Three AA cells in series feed a battery toy. This part ends the row electrically: one piece touches a cell's plus pole, and another carries the coil spring for a minus pole. The same part must do both.

Datum: the cell's axis at the end wall of the plastic battery bay. The wall has a slot 0.7 mm deep, behind two lips that leave 9.1 mm open between them. It is open at the bottom, ends 7.45 mm above the axis, and is 11.7 mm wide at the top and 11.8 mm at the axis. Above it the bay's roof is 1.6 mm thick, with a slit 3.4 mm wide. A thin lead is soldered on above the roof.

The spring is soldered to the plate, has an inner diameter of 4 mm and pushes with about 6 N. Current is 0.2 A, and 0.8 A for moments. Cells may leak a little. Two per toy make 100,000 a year.

At 100,000 a year a strip of 0.5 mm steel DC01 in a stamping die is the cheap way. Nickel plating gives a contact face that resists corrosion and takes solder.

The plate is 11.5 mm wide and 14.7 mm high, so it slides up the slot. A small barb on each side makes it 11.9 mm wide at the axis, just more than the slot, and steadies it.

A dimple 0.8 mm high sits on the axis. For one cell it is the raised point that meets the plus pole. For the other it centres the spring: its foot is 3.8 mm across, inside the coil's 4 mm.

A tab 3 mm wide goes up through the roof and stands some 4.8 mm above it. Twisted after fitting, it locks the plate. Its 1.2 mm hole takes the lead for soldering.

The part in FreeCAD (millimetres):

```python
"""End contact, drawn flat: the origin is the cell's axis at the end wall, y points up and z from the wall toward the cell."""

import math
import FreeCAD as App
import Part
from FreeCAD import Vector


def tan(degrees):
    return math.tan(math.radians(degrees))


BAY_H = 14.9
CONTACT_T, CONTACT_W, CONTACT_H = 0.5, 11.5, BAY_H - 0.2
DIMPLE_D, DIMPLE_H, BARB = 2.2, 0.8, 0.2
TAB_W = 3
TAB_L = 6.5
TAB_HOLE = 1.2
TAB_EYE = CONTACT_H / 2 + TAB_L - TAB_W / 2


def taper(d, root, tip, draft):
    """A cone along z, for the dimple and the hollow behind it: d across at its tip and wider toward its root."""
    length = abs(tip - root)
    return Part.makeCone(d / 2 + length * tan(draft), d / 2, length, Vector(0, 0, root), Vector(0, 0, tip - root))


def contact_outline(width, tab):
    """Corners (x, y, radius) of a contact plate: a barb on each side, and a tab of that length."""
    x, y = width / 2, CONTACT_H / 2
    right = [(x, -y, 1), (x, -1.5, 0), (x + BARB, 0, 0), (x, 1.5, 0), (x, y, 1), (TAB_W / 2, y, 0.3), (TAB_W / 2, y + tab, 1)]
    return right + [(-u, v, r) for u, v, r in reversed(right)]


width = CONTACT_W
dimples = [(0, 0)]
tab = TAB_L
eye = True

corners = contact_outline(width, tab)
points = [Vector(x, y, 0) for x, y, r in corners]
outline = Part.makePolygon(points + points[:1])
plate = Part.Face(outline).extrude(Vector(0, 0, CONTACT_T))
for x, y, r in corners:
    if r:
        middle = Vector(x, y, CONTACT_T / 2)
        plate = plate.makeFillet(r, [e for e in plate.Edges if e.CenterOfMass.distanceToPoint(middle) < 0.01])
if eye:
    plate = plate.cut(Part.makeCylinder(TAB_HOLE / 2, CONTACT_T, Vector(0, TAB_EYE, 0)))
for x, y in dimples:
    plate = plate.fuse(taper(DIMPLE_D, CONTACT_T, CONTACT_T + DIMPLE_H, 45).translated(Vector(x, y, 0)))
    plate = plate.cut(taper(DIMPLE_D, 0, DIMPLE_H, 45).translated(Vector(x, y, 0)))

result = plate.removeSplitter()
Part.show(result)
```
